This is the main beam of the glazing crane's jib, the last arm before the head. Measure along it from the root pivot.

- Root pivot: a welded cross tube, 55 mm outside, at 0.
- Tilt rockers: a welded cross tube, 45 mm outside, at 785.
- Head pivot at 915, on plates welded to a cap that starts at 840.
- Two lug plates lie on the beam's sides, 70 mm apart, because cylinder eyes 69 mm wide sit between them below the beam. The lifting cylinder acts at 235.
- An angle sensor goes on one side at 450, with two M5 screws 40 mm apart along the beam.

The head holds a 300 kg pane 467 mm beyond its pivot and weighs 60 kg itself, centred about 300 mm beyond. Outdoors; 20 a year.

Bending peaks where the lifting cylinder holds the beam. The pane acts 1,147 mm beyond that point and gives 3.4 kN m; the head adds about 0.6.

A rectangular hollow section suits this. It resists bending and twist well, and in a stock size would need only sawing, drilling and tapping. The lugs fix its width at 70 mm. I take 90 mm of height and 6 mm walls in S355. With square corners the section modulus is about 43,500 mm³, so 4 kN m makes some 92 MPa, which leaves room for the welds round the lugs.

But 90 x 70 isn't a stock size, and 20 beams take only some 17 m a year, too little to have it rolled. So I make the beam a box welded from 6 mm S355 plate: two sides 90 mm high, with a top and a bottom 58 mm wide between them, welded along all four corners. The long edges of the top and bottom are bevelled 4 mm deep on the outside, since the welds can only be laid from there.

Holes of 55 and 45 mm go through both sides, so each cross tube is welded to two walls and no pin bears on a thin one. They are bored after the box is welded, so that both sides line up. The root ends 33 mm behind its pivot, 5.5 mm past the hole. With the front end at 840, that makes 873 mm. The root stays open and the cap shuts the front, so without a drain rain gathers behind the cap when the jib is folded down. An 8 mm hole through the underside at 830 lets it out. The sensor's two M5 threads are cut straight into the 6 mm wall.

The part in OpenSCAD (millimetres):

```openscad
// Jib.

$fn = 96;
eps = 0.01;

JIB_W = 70;
JIB_H = 90;
JIB_WALL = 6;
JIB_ROOT = 33;
JIB_END = -840;
ROCKER_PIVOT = [-785, 0];
INCLINOMETER_Y = -450;
INCLINOMETER_SCREWS = [-20, 20];
DRAIN_Y = -830;  // just behind the cap
DRAIN_D = 8;

// Two sides of the full height, with a top and a bottom welded between them.
module welded_box(w, h, wall, length) {
    linear_extrude(length)
        difference() {
            square([w, h], center = true);
            square([w - 2 * wall, h - 2 * wall], center = true);
        }
}

// Holes along x from the given x, at (y, z) places on a side plate.
module holes_across(points, x, d, depth) {
    for (p = points)
        translate([x - eps, p[0], p[1]])
            rotate([0, 90, 0])
                cylinder(d = d, h = depth + 2 * eps);
}

difference() {
    translate([0, JIB_ROOT, 0])
        rotate([90, 0, 0])
            welded_box(JIB_W, JIB_H, JIB_WALL, JIB_ROOT - JIB_END);

    // the pivots' holes are bored after welding
    holes_across([[0, 0]], -JIB_W / 2, 55, JIB_W);
    holes_across([ROCKER_PIVOT], -JIB_W / 2, 45, JIB_W);

    holes_across([for (y = INCLINOMETER_SCREWS) [INCLINOMETER_Y + y, 0]],
                 JIB_W / 2 - JIB_WALL, 5, JIB_WALL);

    translate([0, DRAIN_Y, -JIB_H / 2 - eps])
        cylinder(d = DRAIN_D, h = JIB_WALL + 2 * eps);
}
```
